Design the lining of the bay in a drone's nose from which a stabilised camera assembly of 0.1 kg hangs on four rubber mounts. In body axes (x forward, z up) the mounts button into a 1.2 mm ceiling with its underside at z = 61.5, through 4.2 mm holes at (81, ±15) and (104.5, ±12.6). Two safety pins of 2.5 mm with 5.2 mm heads pass at (92, ±14) and must hang free by 1 mm all round; a cable bundle passes at (90, 0). The frame offers posts at (76, ±28.5), up to z = 61.5, and at (89, ±28.5), up to z = 60.3, where a 1.2 mm ear of the nose cap lies between post and lining. The top shell offers posts at (63, ±19.5), down to z = 62.7, and the frame's opening is 48 mm wide. Keep 21 mm free on each side of the middle from x = 60 forward, and everything ahead of x = 75 below z = 40. A blower behind the bay draws its air through it. Yearly need: 300,000.

The load is only 1 N, but the ceiling must offer clean round edges to the mounts and the walls must hide the electronics. One injection moulding in black PC-ABS does both.

The walls hang in the core, so both faces are drafted 0.6°. They are about 1 mm thick at the lower edge and 2 mm at the ceiling, where they stiffen it. Rounds of 0.75 mm ease the inside corners.

The safety pins get 4.5 mm holes: 1 mm clear of the pin all round, yet smaller than its head, so a torn mount drops the camera onto the pins. The cable hole is 8 mm.

Four tabs, level with the ceiling, reach the frame's posts, the front two over the nose cap's ears, and two more holes take the screws into the top shell. Eight slots, about 2 mm wide, run up the rear wall to z = 15.5 and let the blower breathe. In side view the walls are cut back to leave the camera its space.

The part in CadQuery (millimetres):

```python
"""Nose liner."""

import cadquery as cq

WALL = 1.2
DRAFT = 0.6
CLEAR = 1.9
BAY_X, BAY_Y, CEILING_Z = 57.5, 24.1, 61.5
LINER_SCREWS, ROOF_SCREW = [(76, 28.5), (89, 28.5)], (63, 19.5)
DAMPERS = [(81, 15), (104.5, 12.6)]
HARNESS_X = 90
DAMPER_NECK = 4.2
CATCH = (92, 14)
CATCH_HOLE = 4.5

top, y, wall = CEILING_Z + WALL, BAY_Y - 0.15, 1.5

room = (
    cq.Workplane("XY", origin=(BAY_X + wall, -15, 4))
    .rect(130 - BAY_X - wall, y - 1.55 + 15, centered=False)
    .extrude(CEILING_Z - 4, taper=DRAFT)
    .edges("not <Z")
    .fillet(wall / 2)
)

side = (
    cq.Workplane("XZ")
    .polyline([(50, 3), (66, 6.4), (71.3, 20), (72.8, 41), (79, 42.2), (96, 45.3), (99.5, CEILING_Z - 0.5),
               (112, CEILING_Z - 0.5), (112, 70), (50, 70)])
    .close()
    .extrude(-30)
)
for x, z, r in [(66, 6.4, 8), (71.3, 20, 15), (96, 45.3, 2)]:
    side = side.edges(cq.selectors.NearestToPointSelector((x, 15, z))).fillet(r)

front = (
    cq.Workplane("XY", origin=(0, 0, 50))
    .polyline([(99, 30), (99, 20), (109, 15), (109, -1), (130, -1), (130, 30)])
    .close()
    .extrude(20)
)

half = (
    cq.Workplane("XY", origin=(BAY_X, -10, top))
    .rect(125 - BAY_X, y + 10, centered=False)
    .extrude(4.6 - top, taper=DRAFT)
    .cut(room)
    .intersect(side)
    .cut(front)
)

for x, ear in LINER_SCREWS:
    half = half.union(
        cq.Workplane("XY", origin=(x - 2.8, y - 1, CEILING_Z))
        .rect(5.6, ear + 2.5 - (y - 1), centered=False)
        .extrude(WALL)
        .edges("|Z")
        .fillet(1)
    )

# air inlet
for k in (2, 6, 10, 14):
    half = half.cut(
        cq.Workplane("YZ", origin=(BAY_X - 1, 0, 0))
        .polyline([(k - 1.2, 3), (k + 1.2, 3), (k + 0.9, 15.5), (k - 0.9, 15.5)])
        .close()
        .extrude(4)
    )

half = half.cut(
    cq.Workplane("YZ", origin=(BAY_X - 1, 0, 0))
    .polyline([(y - 2.6, 4), (y + 1, 4), (y + 1, 7.6)])
    .close()
    .extrude(80 - (BAY_X - 1))
)

for points, d in [
    ([*LINER_SCREWS, ROOF_SCREW], CLEAR),
    (DAMPERS, DAMPER_NECK),
    ([CATCH], CATCH_HOLE),
    ([(HARNESS_X, 0)], 8),
]:
    half = half.cut(cq.Workplane("XY", origin=(0, 0, 55)).pushPoints(points).circle(d / 2).extrude(10))

result = half.mirror("XZ", union=True)
```
